The last reduction of a steering servo starts here: a pinion that drives the output wheel and itself carries the wheel that turns it.

- It runs on a fixed, hardened 2 mm pin, greased, at about 390 rpm.
- Output wheel: 33 teeth, module 0.5, pressure angle 20 degrees, shift -0.4, face 4.4 mm, centres 10.75 mm apart. Its underside is level with the pinion's.
- The driving wheel, 2.2 mm thick, must sit at least 0.2 mm above the output wheel and turn with the pinion without play.
- Height between the shim below and the bush above: 6.9 mm.
- Torque: 0.73 N m at stall. Play on the pin shows at the horn, so keep it small.
- Needed: 1,500 a year.

Ten teeth complete the 43 that the centres allow at module 0.5. They are shifted by +0.4, which all but removes the undercut and leaves a root of 4.15 mm, so there is over 1 mm of metal round the bore.

With some 6% lost to friction, 0.73 N m at a radius of 2.5 mm puts about 273 N on 4.4 mm of face, near 440 MPa at the root. Hence 16MnCr5, hobbed and case-hardened.

The teeth run the whole 6.8 mm, which leaves 0.1 mm of end float. Over the top 2.2 mm they are shortened from 6.4 to 5.5 mm, and there the driving wheel is pressed on. The shortened teeth carry the torque by their flanks, and the step sets the wheel's height, 0.2 mm above the output wheel. The bore is 2.02 mm, for 0.02 mm of play. It is too small to hone, so it is reamed before hardening.

The model, in build123d:

```python
"""Upper pinion."""

import math
from build123d import *

STAGE_3 = (0.4, 10, 35, 2.2)
STAGE_4 = (0.5, 10, 33, 4.4)
PRESSURE_ANGLE = 20
SHIFT = 0.4
BACKLASH = 0.01
UPPER_BORE = 2.02
UPPER_PINION_L = 6.8
UPPER_STUB_D = 5.5


def level(z):
    return Plane.XY.offset(z)


def polar(radius, degrees):
    return (radius * math.cos(math.radians(degrees)), radius * math.sin(math.radians(degrees)))


def tip_d(module, teeth, shift):
    return module * (teeth + 2 + 2 * shift)


def root_d(module, teeth, shift):
    return module * (teeth - 2.5 + 2 * shift)


def half_tooth(radius, module, teeth, shift, thinned=BACKLASH):
    """Half the angle that an involute tooth takes up at this radius."""
    alpha = math.radians(PRESSURE_ANGLE)
    at = math.acos(min(module * teeth * math.cos(alpha) / 2 / radius, 1))
    thick = module * (math.pi / 2 + 2 * shift * math.tan(alpha)) - thinned
    return math.degrees(thick / (module * teeth) + math.tan(alpha) - alpha - math.tan(at) + at)


def gear_plan(module, teeth, shift):
    """Involute teeth with round roots, the first on +x."""
    root, tip, gap = root_d(module, teeth, shift) / 2, tip_d(module, teeth, shift) / 2, 180 / teeth
    foot = max(root + module / 2, module * teeth * math.cos(math.radians(PRESSURE_ANGLE)) / 2)
    flank = [(r, half_tooth(r, module, teeth, shift)) for r in (foot + (tip - foot) * (k / 4) ** 1.5 for k in range(5))]
    open_by, land = gap - flank[0][1], flank[-1][1]
    with BuildLine(mode=Mode.PRIVATE) as tooth:
        for side in (-1, 1):
            Spline([polar(r, side * half) for r, half in flank])
        ThreePointArc(polar(tip, -land), (tip, 0), polar(tip, land))
        Spline([polar(r, gap + share * open_by) for r, share in ((foot, -1), (root + module / 8, -0.75), (root, 0), (root + module / 8, 0.75), (foot, 1))])
    return Face(Wire([edge.rotate(Axis.Z, 2 * k * gap) for k in range(teeth) for edge in tooth.edges()]))


def pinion(stage, length, stub_d, stub_from, stub_l):
    """A pinion's teeth, turned down where its wheel sits."""
    with BuildPart(mode=Mode.PRIVATE) as gear:
        extrude(gear_plan(stage[0], stage[1], SHIFT), amount=length, dir=(0, 0, 1))
        with BuildSketch(level(stub_from)):
            Circle(stub_d)
            Circle(stub_d / 2, mode=Mode.SUBTRACT)
        extrude(amount=stub_l, mode=Mode.SUBTRACT)
    return gear.part


with BuildPart() as gear:
    add(pinion(STAGE_4, UPPER_PINION_L, UPPER_STUB_D, UPPER_PINION_L - STAGE_3[3], STAGE_3[3]))
    Hole(UPPER_BORE / 2)

result = gear.part
```
